- Sits on the rear end of a breaker's closing shaft, and meets two separate bars that can stop this shaft from turning.
- Datum: the shaft's axis, seen from the front. The shaft turns 18° anticlockwise to close the breaker. Its end is a 9 mm square, 5.8 mm long, set 10° clockwise from upright.
- Bar 1: a crank that pivots 32.4 mm to the left and 7.7 mm below. The upper edge of its arm lies on the line between the two axes and reaches 18 mm from its pivot. The part must press it down.
- Bar 2: a strut that pivots 44.6 mm to the right and 6.3 mm above. When it bars, it points down to the left at 34°, and its end is 35.8 mm from its pivot. It can only take a push along its length.
- Load: a hook stick pulls 250 N at 115.5 mm on the outside lever, which puts 29 N m on the shaft.
- Inside a closed, greased mechanism. 1,000 a year.

Both bars must withstand 29 N m, so the part is a small two-armed lever on a square, which cannot slip as a clamped round bore could.

The first arm touches the crank 16 mm from the axis and presses on it with 29 / 0.016 = 1.8 kN. The second is 20 mm long and stands at a right angle to the strut. Its push of 29 / 0.020 = 1.45 kN then runs straight to the strut's pivot and does not turn the strut aside. At rest it clears the strut by 0.5 mm.

The arms are 8 mm wide in 6 mm plate. Where the second arm leaves the 20 mm hub, 1.45 kN x 10.8 mm on 64 mm³ is about 245 MPa. Mild steel would yield, so the plate is hardened and tempered 42CrMo4.

The outline is laser-cut and the square broached. Its corners have a 0.6 mm radius, which eases the stress there. A blackened surface is enough in grease.

CAD program (OpenSCAD, mm):

```openscad
// Lockout finger. On the closing half-shaft's rear end. One arm presses the lockout crank down, and the other meets the interlock's strut.

$fn = 96;

eps = 0.01;

SHAFT_FLATS = 9;
OUTPUT_AT = [-163, 191];
ROOT_RADIUS = 0.6;
TAIL_SPAN = 45;
HALF_SHAFT_SET = 18;
CLOSE_TAIL = 188;
CLOSE_SHAFT_AT = polar(TAIL_SPAN, CLOSE_TAIL, OUTPUT_AT);
CLOSE_SHAFT_TURN = CLOSE_TAIL - 90 - HALF_SHAFT_SET;
ARM_THICK = 6;
PADDLE_WIDE = 8;
PADDLE_HUB = 20;
LOCKOUT_AT = [-240, 177];
LOCKOUT_FINGER = 16;
LOCKOUT_WAY = heading(LOCKOUT_AT, CLOSE_SHAFT_AT);
STRUT_FINGER = 20;
STRUT_MEETS = polar(STRUT_FINGER, CLOSE_TAIL - 180 - acos(STRUT_FINGER / TAIL_SPAN));  // seen from the shaft; from there the finger pushes straight at the strut's pivot

function polar(radius, angle, about = [0, 0]) = about + radius * [cos(angle), sin(angle)];

function heading(start, end) = atan2(end[1] - start[1], end[0] - start[0]);

// Two eyes joined by their tangents: the arm of a lever.
module web(a, radius_a, b, radius_b) {
    hull() {
        translate(a) circle(r = radius_a);
        translate(b) circle(r = radius_b);
    }
}

module square_hole(across, corner = ROOT_RADIUS) {
    offset(r = corner)
        square(across - 2 * corner, center = true);
}

// A thick plate, broached to fit a square of the closing half-shaft.
difference() {
    linear_extrude(ARM_THICK) {
        circle(d = PADDLE_HUB);

        // presses the lockout crank
        rotate(LOCKOUT_WAY)
            web([0, PADDLE_WIDE / 2 + 1], PADDLE_WIDE / 2,
                [-LOCKOUT_FINGER, PADDLE_WIDE / 2], PADDLE_WIDE / 2);

        // meets the interlock's strut
        web([0, 0], PADDLE_WIDE / 2, STRUT_MEETS, PADDLE_WIDE / 2);
    }

    translate([0, 0, -eps])
        linear_extrude(ARM_THICK + 2 * eps)
            rotate(CLOSE_SHAFT_TURN)
                square_hole(SHAFT_FLATS);
}
```
